A 4.9 kg battery pack slides into a robot from the rear and needs something to run up against. The same part should keep the pack's inner end from hopping.

Take the base plate's top as zero height and the stop's face as y = 0, with the pack on the +y side. The pack is 154 mm wide and 93 high, and ends at y = 2. Foam strips, 12 mm wide, 80 long and squeezed to 2 mm, fill the gaps in front of it and on top. The front strip sits at half the pack's height. The base plate has M5 threads at (±35, -15). A computer begins at y = -28.

The worst load comes when two people carry the robot nose down: the pack's full 48 N then rests on the stop. Dry indoor use, 300 a year.

Three flat faces are wanted: a foot, a wall and a lip over the pack. One strip of 2 mm S235, laser cut and bent twice, gives all three. It is zinc plated.

The wall is 100 mm wide, enough to back the 80 mm foam. The pack's 48 N acts about 46 mm up, where the strip sits: 2,200 N mm on the 89 mm left between the foot's holes, 2 thick, is 37 MPa, so no ribs are needed.

The lip's underside is at height 95, leaving the 2 mm for the upper strip. It reaches 18 mm over the pack, so the 12 mm strip lies wholly on it, and the pack can still slide in under it.

The foot points away from the pack and is 24 mm long, 4 mm short of the computer. Its two 5.5 mm holes can be reached from above before the pack goes in.

The model, in CadQuery:

```python
"""Battery stop."""

import cadquery as cq

SILL = 33  # top of the base plate
BATTERY, BATTERY_SHEET, BATTERY_LIP = (154, 215, 93), 2, 20
STOP_W = 100
STOP_FOOT = 24
PAD_GAP = 2
CLEAR = {3: 3.4, 4: 4.5, 5: 5.5, 6: 6.6, 8: 9}
LIP_Z = SILL + BATTERY[2] + PAD_GAP
SIDES = (1, -1)  # left, right
STOP_HOLES = [(s * 35, -BATTERY_SHEET - 13) for s in SIDES]


def make_battery_stop():
    """Its face toward the battery lies at y = 0."""
    t, top = BATTERY_SHEET, LIP_Z - SILL
    stop = (
        cq.Workplane("YZ")
        .moveTo(-STOP_FOOT, 0)
        .lineTo(-2 * t, 0)
        .tangentArcPoint((0, 2 * t), relative=False)
        .lineTo(0, top - t)
        .tangentArcPoint((t, top), relative=False)
        .lineTo(BATTERY_LIP, top)
        .lineTo(BATTERY_LIP, top + t)
        .lineTo(t, top + t)
        .tangentArcPoint((-t, top - t), relative=False)
        .lineTo(-t, 2 * t)
        .tangentArcPoint((-2 * t, t), relative=False)
        .lineTo(-STOP_FOOT, t)
        .close()
        .extrude(STOP_W / 2, both=True)
    )
    holes = cq.Workplane("XY").pushPoints(STOP_HOLES).circle(CLEAR[5] / 2).extrude(t)
    return stop.cut(holes)


result = make_battery_stop()
```
